This beam is the left side of a spraying drone's frame and carries two battery leads inside; 30,000 are needed a year. From its middle, with y aft, corner castings grip it top and bottom, 50 mm apart, and clamp it with vertical bolts in 8 mm sleeves at y = ±245 and ±268; cross members and casting webs bear on its side faces, 30 mm apart, and the cross members' outer faces lie at y = ±320. M4 screws reach 5 mm into the outer face at y = ±119, 12 mm above and below mid-height, and into the inner face at mid-height at y = -164.5, 71, 151 and 215; 4.2 mm tapping screws enter the top at y = -212, -142, -130, 6 and 18, and an M4 screw tip needs room at y = 312, 5 mm inboard. Rotor thrust bends it vertically by up to 340 N·m, outdoors among fertiliser.

The load is bending, and the leads need a hollow section, so this is a closed 30 × 50 mm tube with a 2 mm wall, 640 mm long. At the sleeve holes its section modulus is about 3,600 mm³, which gives 94 MPa even at the full 340 N·m; 6061-T6 yields at about 240 MPa.

A 2 mm wall holds fewer than three turns of an M4 thread. Extrusion lets me thicken it only where screws go: lands 8 mm wide and 3.2 mm high run inside, one on the inner wall and two on the outer. Wall and land together are 5.2 mm, so a screw that reaches in 5 mm has full thread and its tip stays off the leads. Rivet nuts would save cutting eight threads but add eight parts to fit.

The sleeve holes are reamed to 8 mm through both walls. The top takes 3.3 mm pilots for the tapping screws and a 5.5 mm clearance hole for the M4 tip. The tube is painted against fertiliser.

The model, in FreeCAD:

```python
"""Left side tube."""

import FreeCAD as App
import Part
from FreeCAD import Vector

BOTH = (1, -1)
TUBE_W, TUBE_H, TUBE_WALL = 30, 50, 2
RAIL_X, FRAME_END = 165, 320
CROSS_Y, FRAME_TOP = FRAME_END - TUBE_W / 2, TUBE_H / 2
CLEAR = {3: 3.4, 4: 4.5, 5: 5.5, 6: 6.6}
PILOT = {2.9: 2.3, 4.2: 3.3}
DOWN = Vector(0, 0, -1)


def bore(at, along, d, depth):
    """A round cutter that starts 0.5 outside the face."""
    return Part.makeCylinder(d / 2, depth + 0.5, at - along * 0.5, along)


SLEEVE_D = 8
BLOCK_BOLTS = [(RAIL_X, 245), (RAIL_X, 268), (136, CROSS_Y), (120, CROSS_Y)]
CLIP_Y = 119
CLIP_SCREWS = (-12, 12)
LOAD_CELLS = [(1, -108), (1, 40), (-1, -62)]  # side and place along the rail
CELL_SCREWS = (-34, -22)
GUIDE_Y = 183
GUIDE_SCREWS = (-32, 32)
TANK_GUIDES = (-164.5, 71)  # y of the two foremost screws in the inner face
LANDS, LAND_W, LAND_H = [(-1, 0), *((1, z) for z in CLIP_SCREWS)], 8, 3.2
NOSE_SCREWS = [(RAIL_X, -212), (92, -CROSS_Y)]


def side_tube_holes(side):
    pilot, deep = PILOT[4.2], TUBE_WALL + 2
    holes = [bore(Vector(x - RAIL_X, end * y, FRAME_TOP), DOWN, SLEEVE_D, TUBE_H + 2) for x, y in BLOCK_BOLTS[:2] for end in BOTH]
    # M4 threads, through the wall and its land
    holes += [bore(Vector(side * TUBE_W / 2, end * CLIP_Y, z), Vector(-side, 0, 0), 4, deep + LAND_H) for z in CLIP_SCREWS for end in BOTH]
    holes += [bore(Vector(-side * TUBE_W / 2, y, 0), Vector(side, 0, 0), 4, deep + LAND_H) for y in (*TANK_GUIDES, *(GUIDE_Y + v for v in GUIDE_SCREWS))]
    holes += [bore(Vector(side * (STAND_AT[0] - RAIL_X), STAND_AT[1], FRAME_TOP), DOWN, CLEAR[5], deep)]  # clears the tip of the M4 screw that comes in from above
    return holes + [bore(Vector(0, y, FRAME_TOP), DOWN, pilot, deep) for y in (NOSE_SCREWS[0][1], *(y + v for s, y in LOAD_CELLS if s == side for v in CELL_SCREWS))]


def tube_bore(side):
    """The corners of a side tube's bore, with its lands."""
    x, top, points = TUBE_W / 2 - TUBE_WALL, FRAME_TOP - TUBE_WALL, []
    for wall in BOTH:
        steps = [(x - high, z + edge * LAND_W / 2) for on, z in LANDS if on * side == wall for high, edge in ((0, -1), (LAND_H, -1), (LAND_H, 1), (0, 1))]
        points += [(wall * u, wall * v) for u, v in ((x, -top), *steps, (x, top))]
    return points


STAND_AT = (160, 312)
half = FRAME_END
side = 1
holes = side_tube_holes(side)

tube = Part.makeBox(TUBE_W, 2 * half, TUBE_H, Vector(-TUBE_W / 2, -half, -FRAME_TOP))
corners = [Vector(x, -half, z) for x, z in tube_bore(side)]
profile = Part.Face(Part.makePolygon(corners + corners[:1]))
tube = tube.cut(profile.extrude(Vector(0, 2 * half, 0)))
tube = tube.cut(holes)

result = tube
Part.show(result)
```
